We need a small piece that locks a scrubber's spindle to its motor shaft and keeps the rear bearing in place. Datum: the spindle's rear end, z toward the sponge.

The spindle is Ø10.01 outside. The motor's Ø6 shaft sits in its bore, with a flat 2.5 mm from the axis. The spindle has one Ø3.1 cross hole at z = 5, over that flat. The bearing's inner ring begins at z = 16; its shoulder is Ø13, and the outer ring must not be touched.

All this turns inside a Ø19 bore. A Ø4.5 hole in its wall, also at z = 5, gives a key access. The motor face is 4 mm behind the datum. Peak torque is 1.5 N m at 300 rpm, and about 15 N pulls on the spindle when a head is taken off. It may get damp. 50 a year.

The spindle's wall is only 2 mm, four turns of an M3 thread. The collar supplies the missing thread: Ø18 outside and Ø10.05 inside leave 4 mm, eight turns. Its set screw passes the spindle's cross hole and bears on the shaft's flat, so one screw locks all three together. At peak torque the flat turns against the edge of the screw's tip, 1 mm from its middle, and pushes it outward with up to 1.5 / 0.001 = 1,500 N, which the seven turns that the screw fills bear.

Ø18 leaves 0.5 mm to the bore around it. The length of 16 mm reaches from the spindle's end to the bearing. The last millimetre is reduced to Ø12.5, so it touches the inner ring and nothing else.

It is turned from 303 stainless bar, which cuts cleanly at this size and stands damp, then cross-drilled, tapped and passivated.

The model, in CadQuery:

```python
"""Spindle collar. Its set screw passes the spindle's wall and bears on the flat of the motor's shaft.

z runs toward the sponge from the scrubber's mounting face, so the spindle's rear end, the datum, lies at z = 90."""

import cadquery as cq

PLAY = 0.04  # a spigot's clearance
SHAFT_TIGHT = 0.01

BRUSH_MOTOR_Z = 86
SPINDLE_BEARING = (10, 19, 5)
SPINDLE_RACES = (106, 122)
SET_SCREW_Z = 95
COLLAR_D = 18
SPINDLE_FROM = BRUSH_MOTOR_Z + 4
EDGE = 0.3

collar = (
    cq.Workplane("XY", origin=(0, 0, SPINDLE_FROM))
    .circle(COLLAR_D / 2)
    .extrude(SPINDLE_RACES[0] - 1 - SPINDLE_FROM)
    .edges("%CIRCLE")
    .chamfer(EDGE)
    .faces(">Z")
    .workplane()
    .circle(12.5 / 2)
    .extrude(1)
    .faces(">Z")
    .edges()
    .chamfer(EDGE)
    .faces(">Z")
    .workplane()
    .hole(SPINDLE_BEARING[0] + SHAFT_TIGHT + PLAY)
    .edges("%CIRCLE")
    .edges(cq.selectors.RadiusNthSelector(0))
    .chamfer(EDGE)
)

# M3 set screw, through one wall
set_screw = cq.Workplane("YZ", origin=(COLLAR_D / 2, 0, SET_SCREW_Z)).circle(3 / 2).extrude(-5)

result = collar.cut(set_screw)
```
